Each corner of a medicine cabinet on wheels needs an upright between its outer end wall and the inner plastic panel that carries the drawers. Heights are from the cabinet's steel floor.

- The floor is part of a steel frame, coated as a whole. The roof's edge is at 1,008 mm.
- Outside: an aluminium end wall, 1.5 mm thick.
- Inside: the panel, held by 4.2 mm tapping screws at 40, 340, 640 and 910 mm.
- A pull handle sits outside the end wall, with M6 threads in its ends at 463 and 599 mm. Its screws go in from the inside.
- One person may push the stalled robot and cart up a ramp by a single handle, with about 125 N.
- Depth between wall and panel is lost to the drawers: 25 mm at most.

80 a year.

The push at the handle, 531 mm up, bends the post at its foot with 66 Nm. A 22.2 mm square tube with a 1.5 mm wall takes this at about 88 N/mm², even with no help from the panels, and fits the 25 mm of depth. Mild steel lets it be welded to the floor and coated with the frame.

The handle's screws must not squeeze the tube flat. Each hole is 6.6 mm in the outer wall but 12 mm in the inner one, so the screw's head passes inside and clamps only the outer wall with the sheet and the handle.

Four 3.3 mm pilots in the inner wall take the panel's tapping screws. The post is sawn to 1,000 mm, which reaches 90 mm past the top screw and stays under the roof's edge. All holes are drilled.

The model, in FreeCAD:

```python
"""Post."""

import FreeCAD as App
import Part
from FreeCAD import Vector

FRONT = Vector(0, -1, 0)
SIDES = (1, -1)
CLEAR = {2.5: 2.9, 3: 3.4, 4: 4.5, 5: 5.5, 6: 6.6, 8: 9}
PILOT = 3.3  # for 4.2 tapping screws
CAB_Z = 380
HANDLE_SPAN = 136
HANDLE_Z = 911
TUBE_WALL = 1.5
POST, POST_H, POST_SCREWS, HEAD_ROOM = 22.225, 1000, (420, 720, 1020, 1290), 12


def bore(shape, points, way, d, depth):
    return shape.cut([Part.makeCylinder(d / 2, depth, point, way) for point in points])


def rounded_bar(w, h, r, length):
    bar = Part.makeBox(w, h, length, Vector(-w / 2, -h / 2, 0))
    corners = [e for e in bar.Edges if e.BoundBox.ZLength > length / 2]
    return bar.makeFillet(r, corners)


def box_tube(w, h, wall, length):
    outer = rounded_bar(w, h, wall + 1, length)
    inner = rounded_bar(w - 2 * wall, h - 2 * wall, 1, length)
    return outer.cut(inner)


HANDLE_HOLES = [HANDLE_Z + end * HANDLE_SPAN / 2 for end in SIDES]

post = box_tube(POST, POST, TUBE_WALL, POST_H)
post = bore(post, [Vector(0, POST / 2, z - CAB_Z) for z in POST_SCREWS], FRONT, PILOT, 4)
for d, depth in ((CLEAR[6], POST), (HEAD_ROOM, 4)):  # a handle's screws clamp the outer wall only
    post = bore(post, [Vector(0, POST / 2, z - CAB_Z) for z in HANDLE_HOLES], FRONT, d, depth)

result = post.removeSplitter()
Part.show(result)
```
